Two of these lock a gear to the underside of a toy robot's steering beam, so that the gear turns the beam. They sit 10 mm either side of the pivot.

Measured down from the beam's upper face:
- Beam: a 7.6 mm hole from 0 to 10 mm, with mouths 8.4 mm wide and 0.7 mm deep.
- Gear: a 4.0 mm hole from 10 to 19.5 mm.
- Another rod lies on the beam's upper face and the beam turns under it, so nothing may stand above that face.

Steering torque peaks at 0.2 N m, shared by the pair. The joint must also carry the gear's weight. Pressed in from above by a child's hand, and removable. 60,000 a year.

Two holes of different size in line call for a stepped pin. Its head, 8.2 mm across and 0.7 mm thick, lies in the upper mouth and ends flush, so the rod above slides over it.

The body is 7.65 mm in the 7.6 mm hole. It bears on three lands with relief between them, which keeps the push low enough for a hand. The tail reaches 7 mm into the gear. Only its first 1.5 mm is tight, at 4.05 mm, and holds the gear up; the rest is 3.96 mm, so it finds the hole easily.

The torque puts 200 N mm / 20 mm = 10 N on each tail. Over roughly 10 mm² that is 1 MPa.

Acetal is springy and survives repeated pressing. A stepped core hollows body and tail, so the walls cool evenly. The pin lies in the parting plane, and its fits need no draft along their length. A flat on the head keeps the gate's scar out of the mouth.

The part in build123d (millimetres):

```python
"""Shaft pin."""

from functools import cache
from math import cos, radians, sin, tan
from build123d import *

PITCH = 10
HALF = PITCH / 2
DRAFT = 1
BORE = 7.6  # every pin hole of the system
MOUTH_DEEP = 0.7
PIN = BORE + 0.05
LOBE_RELIEF, LOBE_SHIFT = 0.12, 0.36  # depth and offset of the arcs between the lands
PEG_BORE = 5.2
LEAD_IN, PIN_LEAD = 0.4, 0.6
FLANGE = 8.2
GATE_FLAT = 3.75  # keeps the gate's scar on a flange clear of the hole's mouth
SHAFT_PIN_TAIL, TAIL_LAND, TAIL_TIGHT, TAIL_PLAY = 7, 1.5, 0.05, 0.04
GEAR_HOLE = 4


def polar(radius, angle):
    return radius * cos(radians(angle)), radius * sin(radians(angle))


def turned(*outline):
    """A solid of revolution about z from (radius, z) corners."""
    with BuildPart() as part:
        with BuildSketch(Plane.XZ):
            Polygon(*outline, align=None)
        revolve()
    return part.part


def post(d, start, end, draft=DRAFT):
    """A round boss or core pin along z, d across at its end and wider at its start."""
    return turned((0, start), (d / 2 + abs(end - start) * tan(radians(draft)), start), (d / 2, end), (0, end))


def block(x0, x1, y0, y1, z0, z1):
    return Solid.make_box(abs(x1 - x0), abs(y1 - y0), abs(z1 - z0), Plane((min(x0, x1), min(y0, y1), min(z0, z1))))


def put(feature, *places, mode=Mode.ADD):
    """Adds a feature to the piece in hand, once at each place."""
    with Locations(*(places or [Location()])):
        add(feature, mode=mode)


def cut(feature, *places):
    put(feature, *places, mode=Mode.SUBTRACT)


def lobes(d, start, end, draft=0):
    """What is cut from a round fit to leave its three lands, one of them on +x."""
    a, b, c = [Pos(polar(LOBE_SHIFT, turn)) * post(d + 2 * (LOBE_SHIFT - LOBE_RELIEF), start, end, draft) for turn in range(0, 360, 120)]
    return post(d + 2, start, end, 0) - (a & b & c)


def gate_flat(low, high):
    return block(GATE_FLAT, HALF, -HALF, HALF, low, high)


@cache
def make_shaft_pin():
    """A headed peg that fills a rod's hole, with a tail for the pin holes of a gear."""
    tail, slip, end = (GEAR_HOLE + TAIL_TIGHT) / 2, (GEAR_HOLE - TAIL_PLAY) / 2, -PITCH - SHAFT_PIN_TAIL
    with BuildPart() as part:
        add(turned((0, -PITCH + 2), (PEG_BORE / 2 - 0.1, -PITCH + 2), (PEG_BORE / 2, 0), (FLANGE / 2, 0), (FLANGE / 2, -MOUTH_DEEP), (PIN / 2, -MOUTH_DEEP),
                   (PIN / 2, -PITCH + 2 * LEAD_IN), (PIN / 2 - LEAD_IN, -PITCH + LEAD_IN), (tail, -PITCH + LEAD_IN), (tail, -PITCH - TAIL_LAND),
                   (slip, -PITCH - TAIL_LAND - PIN_LEAD), (slip, end + LEAD_IN), (slip - LEAD_IN, end), (0, end)))
        cut(lobes(PIN, -MOUTH_DEEP, LEAD_IN - PITCH))
        cut(lobes(2 * tail, LEAD_IN - PITCH, end))
        cut(post(1.6, -PITCH + 2, end + 2))
        cut(gate_flat(-MOUTH_DEEP, 0))
    return part.part


result = make_shaft_pin()
```
